Two shafts in a small gear drive meet end to end, up to 0.3 mm out of line. A loose bronze ring between them passes the torque; this hub connects either shaft to the ring.
- Shaft: 10 mm, with a 3 x 3 x 10 mm parallel key that stands out to 6.2 mm from the axis.
- Ring: its near face is 8.1 mm from the hub's outer face. It has a slot 7 mm wide and 2.5 mm deep right across that face, and a bore of 10.6 mm. The slot in its other face is at right angles.
- Torque: 8 N m lasting, both ways, with little play.
- The hub must not creep along the shaft.
- One of the hubs works inside a bore of 18 mm.
- Dry housing, greased. 120 a year.

The 18 mm bore sets the diameter: 17 mm leaves half a millimetre all round. The body is 8 mm long, and a tongue 2.5 mm high crosses its face to slide in the ring's slot, with 0.1 mm between the faces.

The tongue is 6.92 mm wide. That 0.08 mm of play lets it slide while keeping lost motion small. The shaft's bore splits it into two lugs, whose flanks bear on the ring over 3.8 mm of length, on average 5.9 mm out from the axis. At 8 N m each carries 8,000 / 11.8 = 680 N on 3.8 x 2.4 mm, about 75 MPa, so the hub is 42CrMo4.

It is turned, the tongue milled, and the keyway broached right through to 6.4 mm from the axis, clear of the key's top. An M3 set screw opposite the keyway stops it creeping; the 3.5 mm wall takes a 3 mm screw without letting it stand out.

The part in build123d (millimetres):

```python
"""Coupling. A hub: its tongue lies along x, in line with its keyway."""

import math
from build123d import *

PINION_BEARING = (10, 19, 5)
SMALL_KEY = (3, 3, 10)
SMALL_KEYWAY = 6.4
COUPLING_D = 17
HUB_L = 8
HUB_SCREW = 3
TONGUE_W = 7
TONGUE_H = 2.5
TONGUE_PLAY = 0.08


def contour(*corners):
    """Points (d, z) from corners (d, z) or (d, z, chamfer); a chamfered corner stands between a face and a diameter."""
    points = []
    for k, (d, z, *cut) in enumerate(corners):
        if not cut:
            points.append((d, z))
            continue
        for other in (corners[k - 1], corners[k + 1]):
            run = math.hypot((other[0] - d) / 2, other[1] - z)
            points.append((d + (other[0] - d) * cut[0] / run, z + (other[1] - z) * cut[0] / run))
    return points


def outer(*steps, edge=0.3):
    """The outside of a turned piece, with both ends chamfered."""
    (d0, z0), (d1, z1) = steps[0], steps[-1]
    return contour((0, z0), (d0, z0, edge), *steps[1:-1], (d1, z1, edge), (0, z1))[1:-1]


def inner(*steps, edge=0.3):
    """A bore through a turned piece, with both mouths chamfered."""
    (d0, z0), (d1, z1) = steps[0], steps[-1]
    return contour((d0 + 10, z0), (d0, z0, edge), *steps[1:-1], (d1, z1, edge), (d1 + 10, z1))[1:-1]


def half_section(outside, inside=None):
    inside = inside or [(0, outside[0][1]), (0, outside[-1][1])]
    with BuildSketch(Plane.XZ) as sketch:
        with BuildLine():
            Polyline(*[(d / 2, z) for d, z in [*outside, *inside[::-1]]], close=True)
        make_face()
    return sketch.sketch


def level(z):
    return Plane.XY.offset(z)


def keyway(width, reach, z):
    with BuildSketch(level(z)) as sketch:
        Rectangle(reach, width, align=(Align.MIN, Align.CENTER))
    return sketch.sketch


def sleeve(bore, d, length, edge=0.3):
    """Outside and inside of a plain ring that stands on z = 0."""
    return outer((d, 0), (d, length), edge=edge), inner((bore, 0), (bore, length), edge=min(edge, 0.2))


HUB_END = HUB_L + TONGUE_H
HUB_BLANK = sleeve(PINION_BEARING[0], COUPLING_D, HUB_END)

with BuildPart() as part:
    revolve(half_section(*HUB_BLANK), Axis.Z)
    with BuildSketch(level(HUB_L)):
        Circle(COUPLING_D)
        Rectangle(2 * COUPLING_D, TONGUE_W - TONGUE_PLAY, mode=Mode.SUBTRACT)
    extrude(amount=TONGUE_H, mode=Mode.SUBTRACT)
    extrude(keyway(SMALL_KEY[0], SMALL_KEYWAY, 0), HUB_END, mode=Mode.SUBTRACT)
    with Locations(Location((-COUPLING_D / 2, 0, HUB_L / 2), (0, -90, 0))):
        Hole(HUB_SCREW / 2, COUPLING_D / 2)

result = part.part
```
